- Closes a humanoid's controller and gives access to its ports. Datum: case origin, x across, y up, z outward, in mm.
- Base: rim at z 7, outline 76 × 66 centred on (0, −6), with a locating lip 1 high. Its 2.2 mm tapping screws arrive at (±17.5, 20.5) and (±13.5, −32.5), reaching z 11.5.
- Board: 70 × 60 × 1.6, top at z 7; the screws pass through it, and it carries all the parts below.
- Sockets, tops at z 13: five at y −7.2, spaced 13.5; three at each of x ±27.5, y −1.1 to 10.3; one at (−20.3, −14.5). Plugs end at z 16.5 or higher and are pulled by fingertips.
- Fuse at (0, −15), changed without opening the case.
- Six buttons, y −1.2 to 11.5, tops at z 14.
- Lamps at x ±9.5, y 17.6 to 22.2; buzzer at (0, 18.3); microphone at (−24, 16).
- Edges: USB (x 27) and switch (x −27.5) above; battery plug (−x) and an 11 mm high jack (+x) at y −28.5.
- Falls, warm electronics. 500 a year.

Fingertips need something to hold. If the whole top lay at z 17, the shorter plugs would vanish below it. So a trough across the cover, from y −19.5 to 14, is sunk to z 13, level with the sockets, and at least 3.5 mm of each plug stands free. The buttons rise 1 mm out of the same floor.

I mould it in ABS with 2 mm walls and 3° of draft, 5° in the trough; the posts have only 0.7°, and the windows, vents and small holes, 2 mm deep, have none. These must get 1° before the tool is cut, which makes each 0.07 mm wider at the outside. Every window opens straight outward and every edge port is a notch from the rim, so the tool needs no slides. The three sockets on each side share one window, which avoids thin bars between them.

The fuse has its own 13 × 6.4 mm window. Five slots vent the lower end, and 1.5 mm holes serve the lamps, buzzer and microphone. The microphone's hole lies at y 17.6, 1.6 mm off its centre, to stay clear of the trough's wall. Four posts reach down to the board and clamp it. Their slightly tapered holes, 1.8 mm at the mouth, take the tapping screws.

The model, in FreeCAD:

```python
"""Case cover."""

import math
import FreeCAD as App
import Part
from FreeCAD import Vector

CASE_L, CASE_W, CASE_R, WALL, BASE_H, COVER_H = 76, 66, 4, 2, 7, 10
CASE_MID = -6
CASE_TOP = CASE_MID + CASE_W / 2
FIELD_Y, FIELD_Z = (-19.5, 14), 13  # the cover is sunk to the sockets' rims here, and leaves 3.5 of each plug to pinch
BOARD_SCREWS = [(s * x, y) for x, y in ((17.5, 20.5), (13.5, -32.5)) for s in (-1, 1)]
BUS_PORTS = [(k * 13.5, -7.2) for k in range(-2, 3)]
SENSOR_PORTS = [(s * 27.5, 10.3 - k * 5.7) for s in (-1, 1) for k in range(3)]
RECEIVER_PORT, FUSE, FUSE_WINDOW = (-20.3, -14.5), (0, -15), (13, 6.4)
SUPPLY_Y = -28.5
USB_PLUG, USB_Z = (11, 9), BASE_H + 2  # room for a Mini-B plug's moulding, and its axis
USB_X = 27
SWITCH_X = -27.5
BUTTONS = [(0, 10.6), (0, -1.2), (-9.6, 4.7), (9.6, 4.7), (-14.5, 11.5), (14.5, 11.5)]  # up, down, left, right, mode, start
LAMPS = [(s * 9.5, y) for s in (-1, 1) for y in (17.6, 19.9, 22.2)]
BUZZER, MICROPHONE = (0, 18.3), (-24, 16)
VENTS = [(k * 4, SUPPLY_Y) for k in range(-2, 3)]
BUS_SOCKET, SENSOR_SOCKET, RECEIVER_SOCKET, BATTERY_SOCKET = (9.9, 4.9, 5.9), (11.9, 4.5, 6), (9.9, 4.5, 6), (10.2, 5.2, 9)
UP = Vector(0, 0, 1)


def rectangle(x, y, z, length, width):
    """A rectangular wire centred on x, y at height z."""
    u, v = length / 2, width / 2
    corners = [(-u, -v), (u, -v), (u, v), (-u, v), (-u, -v)]
    return Part.makePolygon([Vector(x + i, y + j, z) for i, j in corners])


def rounded_rectangle(x, y, z, length, width, r):
    """A rectangular wire with rounded corners, centred on x, y at height z."""
    u, v = length / 2 - r, width / 2 - r
    arcs = [Part.makeCircle(r, Vector(x + i * u, y + j * v, z), UP, a, a + 90)
            for i, j, a in ((1, 1, 0), (-1, 1, 90), (-1, -1, 180), (1, -1, 270))]
    edges = []
    for arc, following in zip(arcs, arcs[1:] + arcs[:1]):
        line = Part.makeLine(arc.valueAt(arc.LastParameter), following.valueAt(following.FirstParameter))
        edges += [arc, line]
    return Part.Wire(edges)


def slot(x, y, z, length, width):
    """A slot's wire, long in y, centred on x, y at height z."""
    r = width / 2
    v = length / 2 - r
    return Part.Wire([
        Part.makeCircle(r, Vector(x, y + v, z), UP, 0, 180),
        Part.makeLine(Vector(x - r, y + v, z), Vector(x - r, y - v, z)),
        Part.makeCircle(r, Vector(x, y - v, z), UP, 180, 360),
        Part.makeLine(Vector(x + r, y - v, z), Vector(x + r, y + v, z)),
    ])


def case_section(z, inset):
    """The controller's outline at height z, drawn in by inset."""
    return rounded_rectangle(0, CASE_MID, z, CASE_L - 2 * inset, CASE_W - 2 * inset, CASE_R - inset)


def case_block(z, inset, height, draft):
    """A solid on the controller's outline, narrowing upwards by the draft angle."""
    lean = height * math.tan(math.radians(draft))
    return Part.makeLoft([case_section(z, inset), case_section(z + height, inset + lean)], True, True)


def case_hollow(rim, floor, draft):
    """The inside of a case half, from its rim to its floor."""
    hollow = case_block(rim, WALL, floor - rim, draft)
    return hollow.makeFillet(WALL / 4, [e for e in hollow.Edges if abs(e.CenterOfMass.z - floor) < 0.001])


def edge_ports(depth):
    """Notches from the parting for USB, the power switch, the battery and the adapter's jack: x, y, length, width, height."""
    return [(USB_X, CASE_TOP, USB_PLUG[0], depth, USB_Z + USB_PLUG[1] / 2 - BASE_H), (SWITCH_X, CASE_TOP, 7, depth, 4.6),
            (-CASE_L / 2, SUPPLY_Y, depth, BATTERY_SOCKET[0] + 1, BATTERY_SOCKET[1] + 0.6), (CASE_L / 2, SUPPLY_Y, depth, 11.2, COVER_H + 1)]


def port_field(wall):
    """The trough across the cover in which its sockets, buttons and fuse lie, widened by wall."""
    (y0, y1), floor, rise, r = (FIELD_Y[0] - wall, FIELD_Y[1] + wall), FIELD_Z - wall, COVER_H, 0.5 + wall
    lean = rise * math.tan(math.radians(5))
    corners = [(y0, floor), (y1, floor), (y1 + lean, floor + rise), (y0 - lean, floor + rise), (y0, floor)]
    profile = Part.makePolygon([Vector(-CASE_L, y, z) for y, z in corners])
    field = Part.Face(profile).extrude(Vector(2 * CASE_L, 0, 0))
    return field.makeFillet(r, [e for e in field.Edges
                                if abs(e.CenterOfMass.z - floor) < 0.001 and abs(e.CenterOfMass.x) < 0.001])


def cover_skin():
    skin = case_block(BASE_H, 0, COVER_H, 3).cut(port_field(0))
    return skin.makeFillet(1.5, [e for e in skin.Edges if abs(e.CenterOfMass.z - BASE_H - COVER_H) < 0.001])


top = BASE_H + COVER_H
cover = cover_skin()
cover = cover.cut(case_hollow(BASE_H, top - WALL, 3).cut(port_field(WALL)))
cover = cover.cut(case_block(BASE_H, WALL / 2, 1.2, 3))

posts = [Part.makeCone(2, 2.1, COVER_H - WALL, Vector(x, y, BASE_H)) for x, y in BOARD_SCREWS]
cover = cover.fuse(posts).removeSplitter()
for x, y in BOARD_SCREWS:
    cover = cover.cut(Part.makeCone(0.9, 0.82, COVER_H - WALL + 0.4, Vector(x, y, BASE_H)))

z = FIELD_Z - WALL - 0.1
windows = [rounded_rectangle(x, y - 1, z, SENSOR_SOCKET[0] + 1, 19, 0.6) for x, y in SENSOR_PORTS[1::3]]
for size, spots in ((BUS_SOCKET, BUS_PORTS), (RECEIVER_SOCKET, [RECEIVER_PORT])):
    windows += [rounded_rectangle(x, y, z, size[0] + 0.8, size[1] + 0.8, 0.4) for x, y in spots]
windows.append(rounded_rectangle(*FUSE, z, *FUSE_WINDOW, 1))  # the fuse is drawn from its holder through this window
windows += [Part.Wire(Part.makeCircle(1.7, Vector(x, y, z))) for x, y in BUTTONS]

z = top - WALL - 0.1
holes = LAMPS + [(MICROPHONE[0], LAMPS[0][1])] + [(BUZZER[0] + u, BUZZER[1]) for u in (-3, 0, 3)]
windows += [Part.Wire(Part.makeCircle(0.75, Vector(x, y, z))) for x, y in holes]
windows += [slot(x, y, z, 8, 1.6) for x, y in VENTS]
for window in windows:
    cover = cover.cut(Part.Face(window).extrude(Vector(0, 0, WALL + 0.2)))

for x, y, length, width, height in edge_ports(2 * WALL + 2):
    length, width = length + (25 if height > COVER_H else 0.6), width + 0.6
    lean = height * math.tan(math.radians(3))
    notch = Part.makeLoft([rectangle(x, y, BASE_H, length, width),
                           rectangle(x, y, BASE_H + height, length - 2 * lean, width - 2 * lean)], True, True)
    cover = cover.cut(notch)

result = cover.removeSplitter()
Part.show(result)
```
